- Rear half of a 0.3 kg two-wheeled toy robot's body; 100,000 a year.
- Datum: axle centre, x along the axle, y rearward, z up (mm).
- Front half: meets at y = 0; its 4.6 screw bosses end at (±45, −4, −24) and (±45, −14, 25).
- Drives: round noses, 12.5 across, leave at x = ±53. Gear lids' outer faces lie at x = ±46.5 and bring a 70 N outward pull. Ears screw down at (35.5, 0, −21.2) and (−35.5, 0, −17).
- Drive frame: screws at (±26, 25, −10), (±30, 25, 14).
- Cell: 53 × 6 × 34, front at y = 27.5, centre z = 11, with 2 mm of foam behind.
- Charging board: rear face y = 30.6; screws at x, z = (19.5, 41), (8, 33.3), (−20.5, 41). USB at x = 8, lamp at 0, switch at −8.
- Speaker: 28 across, y = 41.5, z = 12.
- Skid: 10 wide, z = −9 to −24.6, from y = 33; screw at z = −14.2.
- Back panel: sits above this part, on a seam that rises from z = 49 at the sides to 55 at the back, with a 0.2 mm gap; screws at (±8, 19.5, 62).

Nearly every neighbour is fitted from the open front, so I make one ABS moulding, drawn rearward, with all posts pointing forward. The wall is 1.5 mm and the posts are 4.6 mm across, for 2.2 mm tapping screws.

The wheel pull decides the end walls. Each carries two 0.9 mm fins at z = ±11.5, which stand 0.2 to 0.3 mm behind the gear lid. With 35 N on about 12 mm² of fin edge, the pressure is 2.9 MPa, which crushes nothing. Bending is worse: if fin and wall stood out from the rear rim alone, 35 N at 18 mm on a section modulus of about 14 mm³ would give 45 MPa, and ABS yields at about 40 to 45. The wall above and below the fins helps, by an amount I have not worked out, so a first moulding must take the 70 N pull before the fins are settled. Ramps on the fins lead the drive in.

Half holes of 12.6 mm close round the noses. Four wells carry the body screws in from behind, and each takes the front half's boss 1 mm deep, which also lines up the halves.

The cell lies between ribs. The speaker sits in a ring behind 19 holes of 1.8 mm. A sunk bay, 30 × 10 mm, brings the USB plug close to its board. The skid stands in a walled pocket, so its screw does not take the floor's push alone. A tab reaches up inside the back panel for its two screws.

The model, in CadQuery:

```python
"""Rear shell. All of it"""

import math
import cadquery as cq

WALL, RIB, DRAFT = 1.5, 1.2, 0.6
SEAM_GAP = 0.2
PILOT = 1.8
CLEAR = 2.4
BOSS_D, WELL_D, NEST = 4.6, 4.9, 1  # a boss nests in the end of the well that its screw comes through
LEAD_IN = 0.4
TYRE_R, LEAN = 38, 20.5
BODY_END = 53
EGG_BELT, EGG_TOP, EGG_BOTTOM = 21.5, 97.5, -25
EGG_HALF = 53
EGG_BACK = 51
EGG_SIDE_TAPER, EGG_DEPTH_TAPER = 0.25, 0.37
SPOOL_WAIST, SPOOL_END, BLEND = 20.5, 34.7, 3
BODY_SECTIONS = [(0, 0), (2, 1.5), (4, 3), (6.5, 4.4), (9, 5.7), (12, 6.8), (15, 7.7), (18, 8.5), (21, 9.2), (24, 9.8), (27, 10.4),
                 (30, 10.8), (33, 11), (36, 11), (39, 10.5), (42, 9.5), (45, 8), (48, 6), (51, 3.7), (53.5, 1.7), (56, 0)]
BACK_SEAM = [(80, 47.3), (90, 49), (105, 51.3), (125, 53.5), (150, 54.8), (180, 55.2)]
BODY_SCREWS = [(s * x, y, z) for x, y, z in ((45, -4, -24), (45, -14, 25)) for s in (-1, 1)]
TAB_HALF, TAB_SCREW_X = 12, 8
BACK_TAB_Y, BACK_TAB_Z = 19.5, 62
SPEAKER_D, SPEAKER_Y, SPEAKER_Z, GRILLE_PITCH = 28, 41.5, 12, 4
CELL = (53, 6, 34)  # pouch 603450, with its protection board at one end
CELL_Z = 11
CELL_RIB_X = 19
FOAM_FITTED = 2
PORT_Y, PORT_Z, PORT_W, PORT_H = 36.5, 41, 30, 10
USB_X, LAMP_X, SLIDE_X = -8, 0, 8
CHARGE_BOARD_Y, CHARGE_SCREWS = 30.6, [(-19.5, 0), (USB_X, -7.7), (20.5, 0)]  # two of them take the plug's push, beside and below the socket
SKID_W, SKID_TOP, SKID_Y, SKID_END, SKID_ROUND, SKID_SCREW_Z = 10, -9, 33, 46, 4, -14.2
SKID_BOTTOM = ((SKID_END - SKID_ROUND) * math.sin(math.radians(LEAN)) + SKID_ROUND - TYRE_R) / math.cos(math.radians(LEAN)) - SKID_ROUND
NECK_Z, NOD = 85.5, 5
LID_Z = 45
EARS = (17, -21.2)
EAR_Z = 35.5
EAR_SCREWS = [(s * EAR_Z, s * y) for s in (1, -1) for y in EARS]
FIN_Z, FIN_T, FIN_PLAY, FIN_RAMP = 11.5, 0.9, 0.4, 7  # two fins behind each gear lid take a pull on the wheel
NOSE_D = 12.5
FRAME_Y = 23.5
FRAME_SCREWS = [(s * x, z) for s in (-1, 1) for x, z in ((26, -10), (30, 14))]
FRAME_BACK, CELL_RISE = FRAME_Y + WALL, 2.5
CELL_Y = FRAME_BACK + CELL_RISE
X, Y, Z = cq.Vector(1, 0, 0), cq.Vector(0, 1, 0), cq.Vector(0, 0, 1)


def slope(degrees):
    return math.tan(math.radians(degrees))


def pin(start, way, length, d, draft=DRAFT):
    """A round feature, d across at its start, that widens by its draft."""
    start = cq.Vector(start)
    if draft:
        return cq.Solid.makeCone(d / 2, d / 2 + length * slope(draft), length, start, way)
    return cq.Solid.makeCylinder(d / 2, length, start, way)


def blade(start, way, length, across, w, h, draft=DRAFT):
    """A rib or block, w (along across) by h at its start, that widens by its draft."""
    grow = 2 * length * slope(draft)
    root = cq.Plane(cq.Vector(start) + way * length, across, way * -1)
    return cq.Workplane(root).rect(w + grow, h + grow).extrude(length, taper=draft).solids().val()


def facing_back(y):
    return cq.Plane(Y * y, X * -1, Y)


def inside(features):
    """Bosses and ribs, ended within the wall."""
    return [solid for feature in features for solid in feature.intersect(room).Solids()]


def well(at, way, length):
    """The tube that carries a screw down to its boss, and the holes in it; way points to where the screw comes from."""
    at = cq.Vector(at)
    holes = [pin(at + way * WALL, way, length, WELL_D), pin(at - way, way, 3, CLEAR, 0)]
    socket = [pin(at, way * -1, 2, BOSS_D + 0.2), pin(at - way * (NEST - LEAD_IN), way * -1, 1, BOSS_D + 0.2, 40)]
    return pin(at - way * NEST, way, length, WELL_D + 2 * RIB), holes + socket


def pilot(at, way, depth):
    return pin(cq.Vector(at) - way, way, depth + 1, PILOT, -DRAFT)


def torso(x, y, z):
    """Distance outside the egg and the spool, blended."""
    up = z - EGG_BELT
    full = 2.4 + 0.8 * ((EGG_TOP - z) / (EGG_TOP - EGG_BOTTOM)) ** 2
    half, deep = EGG_HALF - EGG_SIDE_TAPER * up, EGG_BACK - EGG_DEPTH_TAPER * up
    across = (abs(x / half) ** full + abs(y / deep) ** full) ** (1 / full)
    egg = 40 * (math.hypot(across, up / ((EGG_TOP if up > 0 else EGG_BOTTOM) - EGG_BELT)) - 1)
    spool = math.hypot(y, z) - SPOOL_WAIST - (SPOOL_END - SPOOL_WAIST) * abs(x / BODY_END) ** 1.8
    blend = BLEND / (1 + (x / 48) ** 8)
    return min(egg, spool) - blend * math.log1p(math.exp(-abs(egg - spool) / blend)) + slope(1.5) * y


def on_torso(start, way, under=0):
    """Where a line from inside meets the skin, or the surface that lies so far under it."""
    start, way, near, far = cq.Vector(start).toTuple(), way.toTuple(), 0, 90
    for _ in range(22):
        reach = (near + far) / 2
        p = out = [s + reach * w for s, w in zip(start, way)]
        if under:
            normal = [torso(*(c + 0.01 * (i == k) for k, c in enumerate(p))) - torso(*p) for i in range(3)]
            out = [c + under * n / math.hypot(*normal) for c, n in zip(p, normal)]
        near, far = (reach, far) if torso(*out) < 0 else (near, reach)
    return cq.Vector(*p)


def to_wall(x, y, z):
    """How deep a hole may go from there, and leave most of the wall."""
    return abs(on_torso((x, 0, z), Y, WALL + 0.5).y - y)


def torso_section(foot, fan, under):
    up = cq.Vector(math.sin(math.radians(fan)), 0, math.cos(math.radians(fan)))
    low, high = (on_torso((foot, -2, 0), up * k) for k in (-1, 1))
    start = (low + high) * 0.5
    tall = (high - low).Length / 2 / abs(on_torso(start, Y).y)
    turns = [k * math.pi / 24 for k in range(25)]
    return [on_torso(start, (up * (tall * math.cos(t)) + Y * math.sin(t)).normalized(), under) for t in turns]


def torso_half(under=0):
    """The rear half of the body as a solid. One that lies under the skin runs past the parting."""
    rows = [torso_section(*section, under) for section in BODY_SECTIONS]
    rows = [[cq.Vector(-p.x, p.y, p.z) for p in row] for row in rows[:0:-1]] + rows
    skin = cq.Solid.makeLoft([
        cq.Wire.assembleEdges([cq.Edge.makeSpline(row, parameters=list(range(len(row)))), cq.Edge.makeLine(row[-1], row[0])])
        for row in rows
    ])
    end, past, tip = BODY_END - under, -1.8 * bool(under), BODY_END - under - 70 * slope(1)
    between_wheels = (
        cq.Workplane("XY", origin=(0, 0, -50))
        .polyline([(-end, past), (end, past), (tip, 70), (-tip, 70)])
        .close()
        .extrude(160)
    )
    return skin.intersect(between_wheels.val()).Solids()[0]


def above_seam(lift):
    rows = BACK_SEAM + [(360 - a, z) for a, z in BACK_SEAM[-2::-1]]
    rails = [
        cq.Edge.makeSpline(
            [cq.Vector(r * math.sin(math.radians(a)), -r * math.cos(math.radians(a)), z + lift + (50 - r) * slope(1)) for a, z in rows],
            parameters=[a for a, _ in rows],
        )
        for r in (6, 75)
    ]
    return cq.Solid.extrudeLinear(cq.Face.makeRuledSurface(*rails), Z * 120)


def torso_wall():
    """A half shell of even wall, open for the neck."""
    neck = cq.Workplane("XY", origin=(0, 0, NECK_Z)).transformed(rotate=(NOD, 0, 0)).rect(200, 200).extrude(50)
    return torso_half().cut(torso_half(WALL)).cut(neck.val())


def seam_tab(y, z, seam_z):
    """The leg and tab that reach up inside the back panel, for its two screws"""
    leg = blade((0, y - WALL, seam_z + 1.1), Y, 25, X, 2 * TAB_HALF, 5).intersect(room).cut(panel_room)
    tab = cq.Solid.makeBox(2 * TAB_HALF - 1, WALL, z + 4.5 - seam_z, cq.Vector(0.5 - TAB_HALF, y - WALL, seam_z - 1))
    return [leg, tab.cut(*(pin((s * TAB_SCREW_X, y - 3, z), Y, 6, CLEAR, 0) for s in (-1, 1)))]


def guide_ribs(places):
    """Ribs at the parting whose tips guide the other half"""
    ribs = []
    for start, way in places:
        at = on_torso(start, way, WALL)
        here = torso(*at.toTuple())
        normal = cq.Vector(torso(at.x + 0.01, at.y, at.z) - here, 0, torso(at.x, at.y, at.z + 0.01) - here).normalized()
        ribs += inside([blade(at - normal * 0.3, Y, 30, normal, 4, 1)])
        ribs.append(blade(at - normal * 1.3 - Y * 2, Y, 2.2, normal, 1.9, 0.94))
    return ribs


def axle_holes():
    """The two shells close round the gear lids' noses, and take the wheels' load from them."""
    return [pin(X * (s * (BODY_END - 3)), X * s, 5, NOSE_D + 0.1, 0) for s in (-1, 1)]


def skid_pocket(grow):
    """The pocket that the skid stands in, or the wall round it. It leaves room for the stub of the skid's gate."""
    top, room_round = SKID_TOP + 0.5, grow + 0.15 + 20 * slope(1)
    return (
        cq.Workplane("XZ", origin=(0, SKID_Y + 20, (top + SKID_BOTTOM) / 2))
        .slot2D(top - SKID_BOTTOM + 2 * room_round, SKID_W + 2 * room_round, 90)
        .extrude(20 + grow, taper=1)
        .solids()
        .val()
    )


def port_bay(grow):
    return blade((0, PORT_Y - grow, PORT_Z), Y, 15, X, PORT_W + 2 * grow, PORT_H + 2 * grow, 2)


def lid_fin(s, z):
    """A rib on the body's end wall that backs a gear lid. Its ramp leads the drive in."""
    face = cq.Vector(s * (LID_Z + WALL + FIN_PLAY), 0, z)
    deep = BODY_END - abs(face.x)
    fin = blade(face + X * (s * deep / 2), Y, 40, X, deep, FIN_T)
    ramp = cq.Plane(face + Y * FIN_RAMP, Z, X * (s * FIN_RAMP) + Y * (deep - 2 * WALL))
    return fin.cut(cq.Workplane(ramp).rect(40, 40).extrude(-20).val())


# What bosses and ribs may fill: up to the middle of the wall, and not past the parting.
mid_wall = torso_half(WALL / 2)
room = mid_wall.intersect(cq.Solid.makeBox(200, 100, 200, cq.Vector(-100, 0, -100)))
panel_room = above_seam(-SEAM_GAP / 2)

wells = [well(at, Y, 70) for at in BODY_SCREWS]
tubes = [tube.cut(pin((at[0], 0, at[2]), Y, 80, 20, 0).cut(mid_wall)) for (tube, _), at in zip(wells, BODY_SCREWS)]
bed = CELL_Y + CELL[1] + FOAM_FITTED
posts = (
    [(x, FRAME_BACK, z) for x, z in FRAME_SCREWS]
    + [(-x, CHARGE_BOARD_Y, PORT_Z + y) for x, y in CHARGE_SCREWS]
    + [(x, 0, z) for x, z in EAR_SCREWS if z < 0]
)
cell_ribs = [blade((s * CELL_RIB_X, bed, CELL_Z), Y, 25, X, 1, CELL[2] + 1) for s in (-1, 1)] + [
    blade((s * CELL_RIB_X, CELL_Y + 0.3, CELL_Z + k * (CELL[2] / 2 + 1.3)), Y, 30, X, 4, 1.6) for s in (-1, 1) for k in (-1, 1)
]
speaker_seat = cq.Vector(0, SPEAKER_Y, SPEAKER_Z)
ring = pin(speaker_seat - Y * 2, Y, 16, SPEAKER_D + 2.4).cut(
    pin(speaker_seat, Y * -1, 3, SPEAKER_D + 0.1), pin(speaker_seat - Y, Y, 16, SPEAKER_D - 1.6, -DRAFT)
)
grille = (
    cq.Workplane(cq.Plane(speaker_seat + Y, X * -1, Y))
    .circle(1.8 / 2)
    .polarArray(GRILLE_PITCH, 0, 360, 6)
    .circle(1.8 / 2)
    .polarArray(2 * GRILLE_PITCH, 0, 360, 12)
    .circle(1.8 / 2)
    .extrude(15)
)
ports = (
    cq.Workplane(facing_back(PORT_Y - WALL - 0.5))
    .pushPoints([(USB_X, PORT_Z), (SLIDE_X, PORT_Z)])
    .rect(9.8, 5.4)  # USB type C receptacle, 8.94 wide, and slide switch; the bay takes a plug's grip of 12.35 x 6.5
    .pushPoints([(LAMP_X, PORT_Z)])
    .circle(1)
    .extrude(3)
)

bosses = inside([pin(at, Y, 30, BOSS_D) for at in posts] + cell_ribs + [ring, port_bay(WALL), skid_pocket(WALL)])
fins = inside([lid_fin(s, k * FIN_Z) for s in (-1, 1) for k in (-1, 1)])
guides = guide_ribs([((s * 15, 0, 0), Z * -1) for s in (-1, 1)] + [((0, 0, 42), X * s) for s in (-1, 1)])
openings = [hole for _, holes in wells for hole in holes] + [port_bay(0), skid_pocket(0)] + axle_holes()
screw_holes = [pilot(at, Y, min(to_wall(*at), 17)) for at in posts] + [pin((0, SKID_Y - 3, SKID_SCREW_Z), Y, 4, CLEAR, 0)]

result = (
    cq.Workplane(obj=torso_wall().cut(panel_room))
    .union(cq.Workplane().add(bosses))
    .union(cq.Workplane().add(tubes))
    .union(cq.Workplane().add(fins))
    .union(cq.Workplane().add(seam_tab(BACK_TAB_Y, BACK_TAB_Z, BACK_SEAM[-1][1] - 0.6)))
    .union(cq.Workplane().add(guides))
    .cut(cq.Workplane().add(openings))
    .cut(cq.Workplane().add(screw_holes))
    .cut(grille)
    .cut(ports)
)
```
